- Number: 12,000 a year, one in each arm hinge of a folding drone.
- Job: turn with the arm, slide along the hinge axis, and press the arm onto its stops against a fixed cam above.
- Datum: hinge axis at the knuckle's top, z up.
- Fixed cam: flat face at z -0.9, two lobes 1.2 high with 12° ramps, and a crest 0.45 higher in the middle of each top. Tops are 51° wide where the arm swings 55.5° either side of its middle, and 67° wide where it swings 63.5°. One piece must suit both.
- Spring below: 11.5 outside, 7.9 inside, top at z -4.5 with the arm at a stop; 123 N there, 199 N at most.
- Arm: glass-filled nylon, bore 12. Eight keyways, 1.76 wide and 14 across, every 45°, the first 22.5° from the lobes' line at mid travel.
- Sleeve through the middle: 7.04.
- Torque to 1.3 N m; greased; -20 to 50 °C.

Steel has to drive nylon here without crushing it. At 1.3 N m, eight keys carry 1,300 / 6.25 / 8 = 26 N each. The keys' tips are rounded to 0.3 mm, so each key bears on 0.6 x 1.6 mm of nylon, which is about 27 MPa. Two keys would bring that to about 108 MPa.

Keys, disc and lobes all press in one direction, so the piece is sintered and hardened. The disc is 1.6 mm thick and 11.95 mm across, which gives the spring a full seat. The 7.15 mm bore slides on the sleeve with 0.11 mm of play.

The two lobes match the fixed ones: 1.2 mm high with 12° ramps. Their tops are 52° wide. With either fixed cam, that brings the ramps together with 0.4 mm of overlap at both stops, so one piece serves all the hinges. A 0.45 mm crest in the middle of each top pushes an arm let go halfway toward a stop.

The part in CadQuery (millimetres):

```python
"""Sliding cam, lobes up and on the x axis. Here z = 0 is the disc's upper face, which lies at z -2.9 in the hinge with the arm at a stop."""

import math
import cadquery as cq

KNUCKLE_BORE = 12
CAM_D = KNUCKLE_BORE - 0.05
CAM_DISC = (0.9, 1.6)
CAM_KEY = (0.8, 6.85)
SLIDING_BORE = 7.15
KEY_ANGLES = [22.5 + 45 * k for k in range(4)]
LOBE_H = 1.2
LOBE_RAMP = 12
LOBE_HALF = 26
LOBE_CREST = 0.45


def polar(r, degrees):
    return r * math.cos(math.radians(degrees)), r * math.sin(math.radians(degrees))


def oblong(x0, x1, y0, y1):
    return [(x0, y0), (x1, y0), (x1, y1), (x0, y1)]


def lobed_disc(thickness, half_top):
    """A cam with two lobes on its upper face. Their flanks rise at 50 degrees; their tops slope from a crest, so that an arm let go on its way runs on to a stop."""
    rows = [(-half_top - LOBE_RAMP, 0), (-half_top, LOBE_H), (0, LOBE_H + LOBE_CREST), (half_top, LOBE_H), (half_top + LOBE_RAMP, 0)]
    sections = [
        cq.Wire.makePolygon([cq.Vector(*polar(r, angle), height) for r, height in oblong(3, 7, -0.5, top)], close=True)
        for angle, top in rows
    ]
    lobe = cq.Workplane(obj=cq.Solid.makeLoft(sections, True))
    rim = cq.Workplane("XY").circle(CAM_D / 2).extrude(5, both=True).rotate((0, 0, 0), (0, 0, 1), 90)
    return (
        cq.Workplane("XY")
        .rect(2 * CAM_D, 2 * CAM_D)
        .extrude(-thickness)
        .union(lobe)
        .union(lobe.rotate((0, 0, 0), (0, 0, 1), 180))
        .intersect(rim)
    )


cam = lobed_disc(CAM_DISC[1], LOBE_HALF)

key = (
    cq.Workplane("XY")
    .rect(2 * CAM_KEY[0], 2 * CAM_KEY[1])
    .extrude(-CAM_DISC[1])
    .edges("|Z")
    .fillet(0.3)
)
for turn in KEY_ANGLES:
    cam = cam.union(key.rotate((0, 0, 0), (0, 0, 1), turn))

cam = cam.cut(cq.Workplane("XY").circle(SLIDING_BORE / 2).extrude(3, both=True))

result = cam
```
